- Closes the gearbox of a floor robot's drive wheel and steadies the outer ends of its shafts.
- Datum: the axle and the case's rim face. Distances ahead run along the line of shafts.
- The case's outline is a band of radius 17.8 mm from the axle to 37.4 ahead, narrowing to 15.2 round the motor's shaft at 55.4.
- Screw bosses for ST2.2: 8 ahead and 19 up; 30 ahead and 19 down; 44 ahead and 18 up.
- Gear pins of 2 mm: at 37.4 ahead, ending 0.8 outboard of the rim, with its gear's face 0.5 inboard; at 20.0 ahead, ending 1.4 outboard, gear face 3.6 inboard.
- The gears' large wheels turn close to the cover's bosses: at 37.4 ahead, 30.7 mm across, 2.9 to 0.5 inboard; at 20.0 ahead, 28.4 mm across, 6.7 to 3.6 inboard.
- The motor's pinion, at 55.4 ahead, ends 0.3 inboard. Its gate leaves a mark on that end, 1.9 from the centre.
- The axle ends in an acetal journal, 8 mm in diameter, 5.1 to 0.6 inboard. It turns at 80 rpm and may press with 75 N.
- A fixed wall stands 4.7 mm outboard. When the wheel drops, the cover's lower part passes a fixed edge 4.1 mm outboard.
- Dust and splashes outside, grease inside. 200,000 a year.

The cover is the second bearing for three shafts, so its holes matter more than its plate. It is a 1.6 mm ABS plate on the case's outline, made in a two-plate mould with all bosses square to it.

A short rim, 1.2 mm deep, enters the case round the axle's end with 0.1 mm of room and guides the cover on. The gear pins, with 0.025 mm a side in their eyes, set its place before the three screws are driven.

The axle runs directly in a moulded boss. Its bore is 8.25 mm at the mouth and narrows slightly with draft. At 75 N the mean pressure is 75/(8 x 4.3) = 2.2 MPa, but the draft makes the journal bear hardest at the bore's outer end, where the pressure is higher until the two have bedded in. ABS is a poor bearing plastic and may wear. No separate bush is drawn; a run in grease, at load and 80 rpm, must show that the boss lasts before the cover is released without one.

The gear pins stand in eyes of 2.05 mm, loose enough to find by hand. The eyes are blind and end 0.1 mm past the pins, so the pins cannot work out. Small outside bosses give that depth and still leave 2.3 mm to the wall. The lower screw comes closer when the wheel drops: its head, 1.8 mm high on the plate, passes the fixed edge with 4.1 - 1.6 - 1.8 = 0.7 mm to spare, so no higher head may be used there. The inner bosses stop 0.1 mm short of each gear and set its end play.

CAD program (build123d, mm):

```python
"""Left gear cover. The axle is the origin; ahead is -x, up is +y, and z points outboard from the case's back, so the rim face is at z = 13.8."""

import math
from functools import cache
from build123d import *

THIN = 1.6
DRAFT = 0.6
SMALL_BOSS = 5.0
SMALL_CLEAR = 2.5
ARM_DEPTH = 13.8
ARM_R = 17.8
ARM_NOSE_R = 15.2
WHEEL_STAGES = [(0.5, 12, 60), (0.6, 12, 46), (0.8, 13, 37)]  # module and teeth, from the motor on
WHEEL_LAYERS = [(10.9, 2.4), (7.1, 3.1), (2, 4.4)]  # height above the case's back and face width
ARM_SCREWS = [(-8, 19), (-30, -19), (-44, 18)]
GEAR_PIN = 2
END_PLAY = 0.1
LEAD_IN = 0.3
PIN_EYE = GEAR_PIN + 0.05
GATE_SINK = 0.4
PINION_GATE_R = 1.9
GATE_TRACK = 2.4  # width of the groove or dimple that clears a gate's mark in a close wall


def polar(radius, angle, origin=(0, 0)):
    return origin[0] + radius * math.cos(math.radians(angle)), origin[1] + radius * math.sin(math.radians(angle))


def heading(a, b):
    return math.degrees(math.atan2(b[1] - a[1], b[0] - a[0]))


def closed(arcs):
    """A face from points and three-point arcs, joined by straight lines."""
    edges = []
    for this, following in zip(arcs, arcs[1:] + arcs[:1]):
        if len(this) == 3:
            edges.append(Edge.make_three_point_arc(*this))
        if (Vector(this[-1]) - Vector(following[0])).length > 1e-6:
            edges.append(Edge.make_line(this[-1], following[0]))
    return Face(Wire(edges))


def poly(*corners):
    """A polygon; a third number rounds that corner."""
    arcs = []
    for k, corner in enumerate(corners):
        before, here, after = (Vector(*c[:2]) for c in (corners[k - 1], corner, corners[(k + 1) % len(corners)]))
        radius = corner[2] if len(corner) > 2 else 0
        a, b = (before - here).normalized(), (after - here).normalized()
        half = math.radians(a.get_angle(b)) / 2
        run, bulge = radius / math.tan(half), radius / math.sin(half) - radius
        arcs.append((here + a * run, here + (a + b).normalized() * bulge, here + b * run) if radius else (here,))
    return closed(arcs)


def rect(x0, x1, y0, y1, radius=0):
    (x0, x1), (y0, y1) = sorted((x0, x1)), sorted((y0, y1))
    return poly((x0, y0, radius), (x1, y0, radius), (x1, y1, radius), (x0, y1, radius))


def disc(diameter, at=(0, 0)):
    return Face(Wire.make_circle(diameter / 2, Plane(origin=at)))


def discs(diameter, places):
    return [disc(diameter, at) for at in places]


def hull(*circles):
    """The band round circles (centre, radius), given anticlockwise."""
    ways = [heading(a, b) - math.degrees(math.acos((r - s) / math.dist(a, b))) for (a, r), (b, s) in zip(circles, circles[1:] + circles[:1])]
    spans = [(ways[k - 1], (ways[k] - ways[k - 1]) % 360) for k in range(len(circles))]
    return closed([tuple(polar(r, start + span * f, at) for f in (0, 0.5, 1)) for (at, r), (start, span) in zip(circles, spans)])


def facing(angle, radius=0, z=0):
    """An upright plane that looks outward at that angle."""
    return Plane((*polar(radius, angle), z), (*polar(1, angle + 90), 0), (*polar(1, angle), 0))


def prisms(outlines, start, end, draft=DRAFT, on=Plane.XY):
    """Extrusions that have the outline's size at start and narrow toward end."""
    solids, way = [], Vector(0, 0, end - start)
    for outline in outlines if isinstance(outlines, list) else [outlines]:
        for face in outline.faces():
            solid = Solid.extrude(Pos(0, 0, start) * face, way)
            if draft:
                walls = [f for f in solid.faces() if abs(f.normal_at().Z) < 0.5]
                solid = solid.draft(walls, Plane((0, 0, start), z_dir=way), draft)
            solids.append(on.location * solid)
    return solids


def pad(outlines, start, end, draft=DRAFT, on=Plane.XY):
    add(prisms(outlines, start, end, draft, on))


def pocket(outlines, start, end, draft=DRAFT, on=Plane.XY):
    add(prisms(outlines, start, end, draft, on), mode=Mode.SUBTRACT)


def plate(outlines, start, end, on=Plane.XY):
    pad(outlines, start, end, 0, on)


def holes(diameter, places, start, end, on=Plane.XY):
    pocket(discs(diameter, places), start, end, 0, on)


def spun(profile, at=(0, 0)):
    """A profile of (radius, height) corners, revolved about z; the seam lies on +y."""
    return Pos(*at) * Solid.revolve(facing(0).location * poly(*profile), 360, Axis.Z)


def bores(diameter, places, start, end, on=Plane.XY):
    """Holes that narrow toward their end, so that the core pin draws."""
    pocket(discs(diameter, places), start, end, DRAFT, on)


def seats(diameter, places, mouth, end):
    """Holes for pins, with a lead-in at the mouth."""
    r, way = diameter / 2, math.copysign(LEAD_IN, end - mouth)
    add([spun([(0, mouth), (r + LEAD_IN, mouth), (r, mouth + way), (r, end), (0, end)], at) for at in places], mode=Mode.SUBTRACT)


def spacing(module, first, second):
    return module * (first + second) / 2


def wheel_train():
    """The centres of motor, first gear, second gear and axle."""
    steps = [spacing(*stage) for stage in WHEEL_STAGES]
    return [(-sum(steps[k:]), 0) for k in range(4)]


def arm_outline(inset=0):
    motor, first, _, axle = wheel_train()
    return hull((axle, ARM_R - inset), (first, ARM_R - inset), (motor, ARM_NOSE_R - inset), (first, ARM_R - inset))


@cache
def arm_cover():
    motor, first, second, axle = wheel_train()
    with BuildPart() as part:
        plate([arm_outline(), *discs(SMALL_BOSS + 0.4, ARM_SCREWS)], ARM_DEPTH, ARM_DEPTH + THIN)
        plate((arm_outline(THIN + 0.1) - arm_outline(THIN + 1.3)) & rect(-14, 30, -30, 30), ARM_DEPTH, ARM_DEPTH - 1.2)  # pilot
        pad(disc(10.8), ARM_DEPTH, WHEEL_LAYERS[2][0] + WHEEL_LAYERS[2][1] + 2.5)
        bores(8.25, [axle], WHEEL_LAYERS[2][0] + WHEEL_LAYERS[2][1] + 2.5, ARM_DEPTH)
        pad(discs(4.6, [first, second]), ARM_DEPTH + THIN, ARM_DEPTH + THIN + 0.8)
        for at, layer, boss, depth in zip((first, second), WHEEL_LAYERS, (4.6, 3.8), (0.9, 1.5)):
            pad(disc(boss, at), ARM_DEPTH, sum(layer) + END_PLAY)
            seats(PIN_EYE, [at], sum(layer) + END_PLAY, ARM_DEPTH + depth)
        pocket(disc(2 * PINION_GATE_R + GATE_TRACK, motor), ARM_DEPTH, ARM_DEPTH + GATE_SINK)
        holes(SMALL_CLEAR, ARM_SCREWS, ARM_DEPTH, ARM_DEPTH + THIN)
    return part.part


result = arm_cover()
```
